- Where a slider's web ends, this part keeps a sealing belt and a dust band apart, and guides both; 20,000 a year.
- Lengths are from the web's end face, heights from the cylinder's mounting face.
- Web: 2.2 thick in the tube's slot, 4 thick at the hole. Its end: hole 2 mm wide, 4 deep, at 21.3.
- Belt below: groove 2.4 wide, its floor rising from 18.1 at the face to 18.9 at 4 mm out. Its top edges are 0.8 higher.
- Band above: underside falling from 27.7 to 26.3 over the same 4 mm, flat for 6 mm across.
- Tube's slot between them: 3.4 wide, straight from 23.1 to 23.8, with rounded edges above, up to flat lands at 24.2.
- Bore: 16, axis at 14. A wear ring starts 0.15 out and can be notched to hold this part in; its channel for the belt is 7.4 wide.
- Up to 30 N sideways, sliding at 1 m/s. The slider's wear rings and bearing strips let it shift about 0.1 sideways in the slot, and 0.2 at most.

Three things slide past within 4 mm of length, so each gets its own width. A keel 1.7 mm thick runs in the belt's groove, 0.1 mm above its floor. A shoe 6 mm wide carries the band and slopes with it. Between them, pads 2.8 mm wide stand in the slot with 0.3 mm a side.

The pads are kept out of the steady side load. Bearing on 4 x 0.7 mm, 30 N gives about 11 MPa, which acetal bears at rest but not at full speed: 11 MPa at 1 m/s is about a hundred times the 0.1 MPa m/s that it stands dry, so pads 3.2 mm wide, with 0.1 mm a side, would soon wear away. The slider shifts 0.2 mm at most before its wear rings and bearing strips carry the load, so with 0.3 mm a side the pads only catch a knock, still ahead of the web at 0.6 mm a side. The keel is thin to match: at 1.9 mm it would have 0.25 mm a side in the belt's groove, and would push the belt before the pads touch; at 1.7 mm it has 0.35 mm. The pads' wear at full speed is to be tested.

A 1.9 mm peg, 3.5 mm long, locates the part in the web. It needs no glue or screw: two ears, 9.2 mm across, sit in the wear ring's notch, and the ring keeps them from coming out. The ears lie just above the belt. The mould parts on the middle plane, so all these steps come out without slides.

The part in build123d (millimetres):

```python
"""Separator. Parts the strips: its keel runs in the belt's groove, its shoe under the band, its pads between the slot's walls.

X runs from the slider's middle, so the web's end face is at x = 22; the mounting face is z = 0.
"""

from math import atan, sin, sqrt
from build123d import *

SLIDER_AT = -8
RECESS_Z = 24.2
BELT_FLOOR_Z = 23
BELT_DIP, BELT_DIP_HALF, BELT_ENTRY_R = 7, 44, 25  # its way through the piston
BAND_LIFT, BAND_LIFT_HALF, BAND_ENTRY_R = 7, 36, 25  # its way through the slider
CORE_HALF = 22
PEG_D, PEG_L, PEG_Z, PEG_PLAY = 2, 3.5, 21.3, 0.1
SEPARATOR_L, SEPARATOR_T, SHOE_W, SHOE_Z, PAD_W, PAD_Z = 4, 1.7, 6, 24.5, 2.8, 23.1  # the pads only catch knocks, and touch before the keel does
EAR_L, EAR_W, EAR_Z = 1.2, 9.2, (19.3, 20.3)  # the wear ring traps the separator by its ears
RAMP_GAP = 0.1
X = Vector(1, 0, 0)


def both_sides(half):
    return half + [(-y, *rest) for y, *rest in reversed(half) if y]


def outline(corners, mode=Mode.ADD):
    """A polygon in the open sketch; a third number rounds that corner."""
    with BuildSketch(mode=Mode.PRIVATE) as shape:
        Polygon(*[c[:2] for c in corners], align=None)
        for r in {c[2] for c in corners if len(c) == 3}:
            spots = [Vector(*c[:2]) for c in corners if c[2:] == (r,)]
            fillet([v for v in shape.vertices() if Vector(v) in spots], r)
    add(shape.sketch, mode=mode)


def half_section(points, plane=Plane.XZ):
    """What a revolve turns: radius and height about Z, or length and radius about X."""
    with BuildSketch(plane) as section:
        outline(points)
    return section.sketch


class Wave:
    """A strip's way through the slider: an entry arc at each end, and a crest arc between them."""

    def __init__(self, rise, half, entry_r):
        self.rise, self.half, self.entry_r = rise, half, entry_r
        self.way = 1 if rise > 0 else -1
        self.angle = 2 * atan(abs(rise) / half)
        self.crest_r = half / sin(self.angle) - entry_r
        self.extra = 2 * half * (self.angle / sin(self.angle) - 1)  # the length that it takes up

    def at(self, x):
        if x >= self.half:
            return 0
        if x <= self.crest_r * sin(self.angle):
            return self.rise - self.way * (self.crest_r - sqrt(self.crest_r**2 - x * x))
        return self.way * (self.entry_r - sqrt(self.entry_r**2 - (self.half - x) ** 2))

    def path(self, z, end):
        """From -end to end along the tube, at height z where the strip lies flat."""
        knee = self.crest_r * sin(self.angle)
        with BuildLine(Plane.XZ, mode=Mode.PRIVATE) as line:
            Line((-end, z), (SLIDER_AT - self.half, z))
            for x in (-knee, knee, self.half):
                TangentArc(line.edges()[-1] @ 1, (SLIDER_AT + x, z + self.at(abs(x))), tangent=line.edges()[-1] % 1)
            Line((SLIDER_AT + self.half, z), (end, z))
        return line.wire()


BELT_WAVE = Wave(-BELT_DIP, BELT_DIP_HALF, BELT_ENTRY_R)
BAND_WAVE = Wave(BAND_LIFT, BAND_LIFT_HALF, BAND_ENTRY_R)

root, tip = CORE_HALF, CORE_HALF + SEPARATOR_L
keel = lambda x: BELT_FLOOR_Z + BELT_WAVE.at(x) + RAMP_GAP
shoe = lambda x: RECESS_Z + BAND_WAVE.at(x)
with BuildPart() as separator:
    with BuildSketch(Plane.XZ):
        outline([(root, keel(root)), (tip, keel(tip), 1.5), (tip, SHOE_Z), (root, SHOE_Z)])
    extrude(amount=SEPARATOR_T / 2, both=True)
    with BuildSketch(Plane.XZ):
        outline([(root, PAD_Z), (tip, PAD_Z), (tip, SHOE_Z), (root, SHOE_Z)])
    extrude(amount=PAD_W / 2, both=True)
    with BuildSketch(Plane.XZ):
        outline([(root, SHOE_Z), (tip, SHOE_Z), (tip, shoe(tip), 0.5), (root, shoe(root))])
    extrude(amount=SHOE_W / 2, both=True)
    with BuildSketch(Plane.YZ.offset(root)):
        outline(both_sides([(EAR_W / 2, z) for z in EAR_Z]))
    extrude(amount=EAR_L, dir=X)
    r = (PEG_D - PEG_PLAY) / 2
    revolve(half_section([(root, PEG_Z), (root, PEG_Z + r), (root - PEG_L + 0.3, PEG_Z + r), (root - PEG_L, PEG_Z + r - 0.3), (root - PEG_L, PEG_Z)]), Axis((0, 0, PEG_Z), X))

result = separator.part
```
